The dome closes the top of a cryopump's vacuum vessel and carries its ports. Datum: the shell's upper edge and the axis.

The shell is 406 mm outside, 400 mm inside. A neck, 124 mm outside, rises on the axis from 86 mm up. Eight stubs stand parallel to the axis at 142 mm radius: 43.9 mm diameter at 180°, 27.9 mm at 0°, 18.9 mm at 90° and 270°, and four 19.9 mm mounting bosses at 45° between them. The first two reach down to 56 mm height, the others to 61 mm; all must come through the dome. All joints are permanent, to stainless 304.

Inside is a cold shield, 380 mm across, its top at 46 mm with a 32.5 mm corner radius. Keep 8 mm away.

Atmosphere presses with 0.1 MPa, and through the neck with 1.2 kN. Each boss may carry 172 N (70 kg / 4). Warming reaches 80 °C. We need 300.

A flat 3 mm lid would carry the atmosphere by bending: 0.75 x 0.1 MPa x 200² / 3² = 333 MPa by the formula for small deflections, above the yield strength of 304, and it would sag by millimetres. A crown of 400 mm radius in the same sheet sees 0.1 x 400 / (2 x 3) = 7 MPa. So the dome is curved, and spun from 304, which welds to its neighbours.

A 40 mm knuckle turns the crown into a 15 mm straight skirt, which meets the shell edge to edge. The knuckle also follows the shield's corner and keeps 10 mm from it.

The crown reaches out to 178 mm radius. The largest port ends at 164 mm, so every hole lies in the even curve of the crown and not in the knuckle.

The holes are cut after spinning, in a drill jig, all parallel to the axis. They are 0.1 mm wider than their stubs, which locates these for welding. The neck's opening is 124.5 mm.

CAD program (OpenSCAD, mm):

```openscad
// Dome, drawn crown down: z = 0 is the crown's inner face on the axis.
// The skirt's edge, which meets the shell, is at z = DOME_H, so a height above the shell is DOME_H - z.

$fn = 96;

WELD_GAP = 0.5;
INLET_BORE = 400;
WALL = 3;
CROWN_R = 400;
KNUCKLE_R = 40;
DOME_SKIRT = 15;
CROWN_ANGLE = asin((INLET_BORE / 2 - KNUCKLE_R) / (CROWN_R - KNUCKLE_R));
DOME_H = CROWN_R - (CROWN_R - KNUCKLE_R) * cos(CROWN_ANGLE) + DOME_SKIRT;
NECK_D = 124;
PORT_R = 142;
BOSS_D = 20;
KF40 = 44;
KF25 = 28;
CF_TUBE = 19;

function polar(r, angle) = [r * cos(angle), r * sin(angle)];

function circle_of(pcd, count, start = 0) =
    [for (k = [0 : count - 1]) polar(pcd / 2, start + 360 * k / count)];

CENTRE = [[0, 0]];
BOSSES = circle_of(2 * PORT_R, 4, 45);
CF_PORTS = circle_of(2 * PORT_R, 2, -90);
ROUGH_AT = [-PORT_R, 0];
VENT_AT = [PORT_R, 0];
DOME_HOLES = [
    [KF40, [ROUGH_AT]],
    [KF25, [VENT_AT]],
    [BOSS_D, BOSSES],
    [CF_TUBE, CF_PORTS]
];

CROWN_STEPS = 16;
KNUCKLE_STEPS = 12;

module bore(d, z0, z1, at = CENTRE) {
    for (p = at)
        translate([p[0], p[1], z0])
            cylinder(d = d, h = z1 - z0);
}

// Crown, knuckle and skirt, from the axis to the rim, moved outwards by t
function dome_mandrel(t = 0) = concat(
    [for (k = [0 : CROWN_STEPS - 1])
        [0, CROWN_R] + polar(CROWN_R + t, -90 + CROWN_ANGLE * k / CROWN_STEPS)],
    [for (k = [0 : KNUCKLE_STEPS])
        [INLET_BORE / 2 - KNUCKLE_R, DOME_H - DOME_SKIRT]
            + polar(KNUCKLE_R + t, (CROWN_ANGLE - 90) * (1 - k / KNUCKLE_STEPS))],
    [[INLET_BORE / 2 + t, DOME_H]]
);

module spun(thickness) {
    inner = dome_mandrel();
    outer = dome_mandrel(thickness);
    rotate_extrude($fn = 180)
        polygon(concat(outer, [for (k = [len(inner) - 1 : -1 : 0]) inner[k]]));
}

difference() {
    spun(WALL);
    bore(NECK_D + WELD_GAP, -WALL, DOME_H);
    for (hole = DOME_HOLES)
        bore(hole[0], -WALL, DOME_H, hole[1]);
}
```
